Near the end of a drone's wing, at 1,005 mm from the centre line, something must hold the two skins apart and pass the tip's lift to the spar.

Here the wing runs from x 595, z 355 at its nose to x 919, z 324 at its tail, and is 28 mm thick inside. What meets there:

- ASA skins, 1.2 mm, above and below; tape laps 10 mm inside the nose.
- The spar: an upright blade 3.04 mm thick and 14 mm high, centred at x 688.5, z 351. It crosses at 26.6° to the span and must be free to slide as the skins grow in the sun.
- A stringer on each skin at x 712, 2.5 mm thick, 8 mm high, at 22.6° to the span; both end here.
- A lamp's lead, 2 mm, at about x 741.
- An elevon's cut-out in the skins ends 3.5 mm inboard of this station.

The tip lifts 33 N at 4 g. Quantity: 80 a year, two per aircraft.

A flat rib does all of this. I cut it by laser from 2.5 mm ASA, so that it grows with the skins cemented to it.

It begins about 12 mm behind the nose, clear of the tape, and runs aft until the room between the skins has closed to 4 mm. It therefore also supports the skins beside the elevon's cut-out; its inner face is 2.25 mm from that edge.

The spar's slot is 14.2 mm high and 4.85 mm wide. The extra width lets the slanting blade through 2.5 mm of sheet without binding, and the blade is not bonded. About 5.6 mm of rib is left above it and 7.9 mm below. The tip's lift presses the slot's lower edge up against the blade: 33 N on 7.9 × 2.5 mm is 1.7 MPa in shear.

Two notches 8.3 mm deep take the ends of the stringers. The lead passes a 14 mm hole at x 741. Holes of 12 and 10 mm at x 647 and 780 lighten the rib. All three leave at least 5.5 mm of rib to the skins.

The model, in build123d:

```python
"""Tip rib, drawn flat: x runs aft and y up, and they are the brief's x and z. z = 0 is the middle of the sheet, 1005 from the centre line."""

import math
from build123d import *

SKIN = 1.2
RIB_T = 2.5
GLUE = 0.08  # bond line
LE_X, LE_Z, LE_SWEEP, LE_RISE = 91, 316, 26, 2.2  # leading edge, carried on to the centre line
TE_X, TE_Z, TE_SWEEP, TE_RISE = 679, 256, 13.4, 3.8  # trailing edge
THICK_ROOT, THICK_FALL = 10.7, 2  # per cent of the chord, and its fall in a metre of span
ROOT_CAMBER, WING_CAMBER, CAMBER_BLEND = (0.1, 0.85), (0.22, 0.55), 240
NOSE_BLEND = (25, -14, 70, -22, 95)  # apex radius; shift in x and its width; shift in z and its width
TAIL_BLEND = (40, 40, 85, 25, 62)
HUMP, HUMP_HALF = 23, 235  # the fuselage's back above the wing
CURL_Y, CURL = 850, (34, 1, 2, 4)  # from here the edges curve into the tip: LE x, LE z, TE x, TE z
PANEL_Y, TIP_Y = 455, 1060  # the outer panels come off at PANEL_Y; the tip is a piece of its own
SPAR_X, SPAR_Z, SPAR_SWEEP, SPAR_RISE = 186, 310, 0.5, 0.041  # apex, and slopes against y
BLADE_END = 14
BLADE_T = 3.04
PIN_X = 650
PIN_Z = 297
PLUG_D, PLUG_X, PLUG_Z = 16, 578, 307  # wing connector at PANEL_Y
BAY_RIB_Y = 117.5
HINGE_RIB_Y = 498
SERVO_RIB_Y = 680
TIP_RIB_Y = 1005
RIB_RIM = 6
STRINGER_AT, STRINGER_H = (0.36, 0.515), 8
TAPE_REACH = 10
POWER_WAY, SIGNAL_WAY = 0.45, 0.57  # cable ways through the ribs, in chords
BAY_WAY_D, WINDOW_R = 30, 4  # the bay rib's power way, and the corners of the receiver's window beside it
WEB_X = 631.5  # rear spar of the centre wing
LOCK_X, LOCK_Y, LOCK_Z = 450, 429, 330  # wing lock: top of its block
DOWEL_HOLE = 3.1
TONGUE_W = 24
SHELF_X = 348
SHELF_Z = 304
RECEIVER = (50, 50, 16)
ELEVON_IN, ELEVON_OUT = (694, 503), (838, 1000)  # hinge line in plan
HINGE_DEPTH = 3.9
HINGE_HOOK_R = 2.5
WIRE_SLOT = 3
BOOM_Y = 400
HARDPOINT = (28, 19.05, 19.05)
SIDES = (1, -1)  # right, left


def tan(degrees):
    return math.tan(math.radians(degrees))


def steps(a, b, count):
    return [a + (b - a) * k / count for k in range(count + 1)]


def closed(*edges):
    """The edges in turn, with a line across each gap."""
    ring = []
    for edge, after in zip(edges, edges[1:] + edges[:1]):
        ring += [edge] + ([Edge.make_line(edge @ 1, after @ 0)] if (edge @ 1 - after @ 0).length > 1e-4 else [])
    return Wire(ring)


def wing_edges(y):
    """Leading edge x, z and trailing edge x, z at span y."""
    def line(x, z, sweep, rise, blend):
        radius, dx, wx, dz, wz = blend
        run = math.hypot(y, radius)
        return x + run * tan(sweep) + dx * math.exp(-(y / wx) ** 2), z + run * tan(rise) + dz * math.exp(-(y / wz) ** 2)
    curl = max(0.0, (abs(y) - CURL_Y) / (TIP_Y - CURL_Y)) ** 3
    straight = line(LE_X, LE_Z, LE_SWEEP, LE_RISE, NOSE_BLEND) + line(TE_X, TE_Z, TE_SWEEP, TE_RISE, TAIL_BLEND)
    return [v + c * curl for v, c in zip(straight, CURL)]


def airfoil(s):
    """Place along the chord (in chords) and half thickness (0 to 1); s is 0 at the nose and 1 at the tail."""
    root = math.sqrt(2) * math.sin(s * math.pi / 4)
    u = root * root
    return u, 2.8 * root * (1 - u) * (1 - 0.23 * u)


def camber(y, u):
    """Height of the camber line over the chord, in chords."""
    root, wing = (scale * u * (1 - u) * (dip - u) for scale, dip in (ROOT_CAMBER, WING_CAMBER))
    return wing + (root - wing) * math.exp(-(y / CAMBER_BLEND) ** 4)


def half_thickness(y, chord):
    return chord * (THICK_ROOT - THICK_FALL * abs(y) / 1000) / 200


def mould(y, side, s):
    """x, z on the inside of the upper (side 1) or lower (-1) skin."""
    x0, z0, x1, z1 = wing_edges(y)
    u, half = airfoil(s)
    half *= half_thickness(y, x1 - x0)
    if side > 0:  # the apex runs into the pod's nose, and the back rises towards the tail cone
        half *= 1 - 0.75 * math.exp(-(y / 60) ** 2 - u / 0.05)
        half += HUMP * u ** 1.7 * (1 - u) / 0.17 * math.exp(-(y / (0.6 * HUMP_HALF)) ** 2)
    return x0 + u * (x1 - x0), z0 + u * (z1 - z0) + camber(y, u) * (x1 - x0) + side * (half + GLUE / 2)


def wing_s(x, y):
    x0, _, x1, _ = wing_edges(y)
    return math.acos(1 - min(max((x - x0) / (x1 - x0), 0), 1)) * 2 / math.pi


def wing_z(x, y, side, lift=0.0):
    """Height of a skin over x, y."""
    z = lambda a, b: mould(b, side, wing_s(a, b))[1]
    return z(x, y) + side * lift * math.hypot(1, (z(x + 0.01, y) - z(x, y)) * 100, (z(x, y + 0.01) - z(x, y)) * 100)


def web_outline(plane, start, end, thick=RIB_T, count=24):
    """Face of a flat web that fits between the skins; the plane's y points up."""
    def edge(side):
        def point(a):
            heights = []
            for w in (-thick / 2, thick / 2):
                v = 0.0
                for _ in range(8):
                    p = plane.from_local_coords((a, v, w))
                    v += (wing_z(p.X, p.Y, side, -GLUE) - p.Z) / plane.y_dir.Z
                heights.append(v)
            return a, side * min(side * v for v in heights)
        return [point(start + (end - start) * (0.3 * t + 0.7 * t * t)) for t in steps(0, 1, count)]
    return Face(closed(Edge.make_spline(edge(-1)), Edge.make_spline(edge(1)[::-1])))


def drill(d, *places, depth=None, plane=Plane.XY):
    """Holes in the piece being built: through, or from the plane down to depth."""
    for place in places:
        start = plane.from_local_coords((*place, 0)[:3]) + plane.z_dir * (0 if depth else 500)
        add(Solid.make_cylinder(d / 2, depth or 1000, Plane(start, z_dir=-plane.z_dir)), mode=Mode.SUBTRACT)


def across(y, x=0.0):
    """Upright plane at span y: its x runs aft, its y up."""
    return Plane((x, y, 0), x_dir=(1, 0, 0), z_dir=(0, -1, 0))


SPAR_WAY = Vector(SPAR_SWEEP, 1, SPAR_RISE)  # the outer panel slides on along this


def on_spar(y):
    return Vector(SPAR_X, 0, SPAR_Z) + SPAR_WAY * y


def along_spar(x, z, y):
    """On the line parallel to the spar that crosses the panel joint at x, z."""
    return Vector(x, PANEL_Y, z) + SPAR_WAY * (y - PANEL_Y)


def rib_hole(y, u):
    """Centre and radius of a rib's lightening hole at u chords."""
    x0, _, x1, _ = wing_edges(y)
    x = x0 + u * (x1 - x0)
    top, bottom = wing_z(x, y, 1), wing_z(x, y, -1)
    return Vector(x, y, (top + bottom) / 2), min(22, math.floor((top - bottom) / 2 - RIB_RIM))


HINGE_ENDS = [Vector(x, y, wing_z(x, y, 1, SKIN) - HINGE_DEPTH) for x, y in (ELEVON_IN, ELEVON_OUT)]
HINGE_WAY = (HINGE_ENDS[1] - HINGE_ENDS[0]).normalized()
AFT = HINGE_WAY.cross(Vector(0, 0, 1)).normalized()
DOWN = HINGE_WAY.cross(AFT)


def on_hinge(along, aft=0.0, down=0.0):
    return HINGE_ENDS[0] + HINGE_WAY * along + AFT * aft + DOWN * down


def hinge_along(y):
    return (y - ELEVON_IN[1]) / HINGE_WAY.Y


BOOM_RIB_Y = [BOOM_Y + k * (HARDPOINT[1] + RIB_T) / 2 for k in (-1, 1)]
STRINGERS = ((STRINGER_AT[0], BAY_RIB_Y, BOOM_RIB_Y[0]), (STRINGER_AT[1], BAY_RIB_Y, BOOM_RIB_Y[0]),
             (STRINGER_AT[0], HINGE_RIB_Y, TIP_RIB_Y), (STRINGER_AT[1], HINGE_RIB_Y, SERVO_RIB_Y))


def tube_hole(point, d):
    """The hole that a tube along the spar makes in a rib."""
    slope = math.hypot(SPAR_SWEEP, SPAR_RISE)
    ends = [Edge.make_ellipse(d / 2 * SPAR_WAY.length + 0.04, d / 2 + 0.04, start_angle=-90 * s, end_angle=180 - 90 * s)
            .translate((s * RIB_T / 2 * slope, 0)) for s in SIDES]
    return Location((point.X, point.Z), math.degrees(math.atan2(SPAR_RISE, SPAR_SWEEP))) * Face(closed(*ends))


def tail_of(y, height=4):
    """Where the room between the skins has closed to this height."""
    x = wing_edges(y)[2]
    while wing_z(x, y, 1) - wing_z(x, y, -1) < height:
        x -= 1
    return x


def lap_height(y):
    return round(rib_mid(WEB_X, y))


def rib_mid(x, y):
    return (wing_z(x, y, 1) + wing_z(x, y, -1)) / 2


def stringer_plane(k):
    """Upright plane of a stringer: its x runs outboard from the first rib, its y up. Also the stringer's length."""
    u, *spans = STRINGERS[k]
    a, b = (Vector(rib_hole(y, u)[0].X, y, 0) for y in spans)
    return Plane(a, x_dir=b - a, z_dir=(b - a).cross(Vector(0, 0, 1))), (b - a).length


def stringer_edge(k, side, along):
    """Height of the edge that is bonded to the skin."""
    faces = (stringer_plane(k)[0].from_local_coords((along, 0, w)) for w in (-RIB_T / 2, RIB_T / 2))
    return side * min(side * wing_z(p.X, p.Y, side, -GLUE) for p in faces)


def stringer_notches(y):
    for k in (k for k, (_, first, last) in enumerate(STRINGERS) if first <= y <= last):
        plane = stringer_plane(k)[0]
        along, width = (y - plane.origin.Y) / plane.x_dir.Y, RIB_T * (1 + plane.x_dir.X) / plane.x_dir.Y + 0.2
        for side in SIDES:
            with Locations((plane.from_local_coords((along, 0, 0)).X, stringer_edge(k, side, along) - side * 0.3)):
                Rectangle(width, 2 * STRINGER_H, mode=Mode.SUBTRACT)


y = TIP_RIB_Y
holes = (0.16, POWER_WAY, SIGNAL_WAY)
spar = None
end = None
lap = False
tongue = 0.0
pin = None
plug = False
blade = BLADE_END
screws = ()
dowels = ()
window = False
wire = False

with BuildPart() as piece:
    with BuildSketch():
        add(web_outline(across(y), wing_edges(y + RIB_T / 2)[0] + TAPE_REACH + 1, end or tail_of(y)))
        stringer_notches(y)
        if window:  # the satellite receiver slides in from the payload bay; the boom's leads pass behind it
            with Locations((SHELF_X, SHELF_Z + (RIB_T + RECEIVER[2]) / 2 + 1.5)):
                RectangleRounded(RECEIVER[0] + 6, RECEIVER[2] + 4, WINDOW_R, mode=Mode.SUBTRACT)
            way, _ = rib_hole(y, POWER_WAY)
            with Locations((way.X, way.Z)):
                Circle(BAY_WAY_D / 2, mode=Mode.SUBTRACT)
        for centre, radius in (rib_hole(y, u) for u in holes):
            with Locations((centre.X, centre.Z)):
                Circle(radius, mode=Mode.SUBTRACT)
        if spar:
            add(tube_hole(on_spar(y), spar), mode=Mode.SUBTRACT)
        if pin:
            add(tube_hole(along_spar(PIN_X, PIN_Z, y), pin), mode=Mode.SUBTRACT)
        if plug:
            add(tube_hole(along_spar(PLUG_X, PLUG_Z, y), PLUG_D), mode=Mode.SUBTRACT)
        if lap:  # half lap for the rear spar
            with Locations((WEB_X, lap_height(y))):
                Rectangle(RIB_T + 0.2, 40, align=(Align.CENTER, Align.MIN), mode=Mode.SUBTRACT)
        if tongue:
            with Locations((LOCK_X + (y - LOCK_Y) * SPAR_SWEEP, LOCK_Z - 0.1)):
                Rectangle(TONGUE_W * math.hypot(1, SPAR_SWEEP) + 2, tongue, align=(Align.CENTER, Align.MIN), mode=Mode.SUBTRACT)
        if wire:  # a slot for the elevon's pin
            centre = on_hinge(hinge_along(y))
            with Locations((centre.X, centre.Z - HINGE_HOOK_R)):
                RectangleRounded(WIRE_SLOT, 40, 1, align=(Align.CENTER, Align.MIN), mode=Mode.SUBTRACT)
        if blade:
            with Locations((on_spar(y).X, on_spar(y).Z)):
                Rectangle(BLADE_T * math.hypot(1, SPAR_SWEEP) + RIB_T * SPAR_SWEEP + 0.2, blade + 0.2, mode=Mode.SUBTRACT)
    extrude(amount=RIB_T / 2, both=True)
    drill(4.5, *screws)
    drill(DOWEL_HOLE, *dowels)

result = piece.part
```
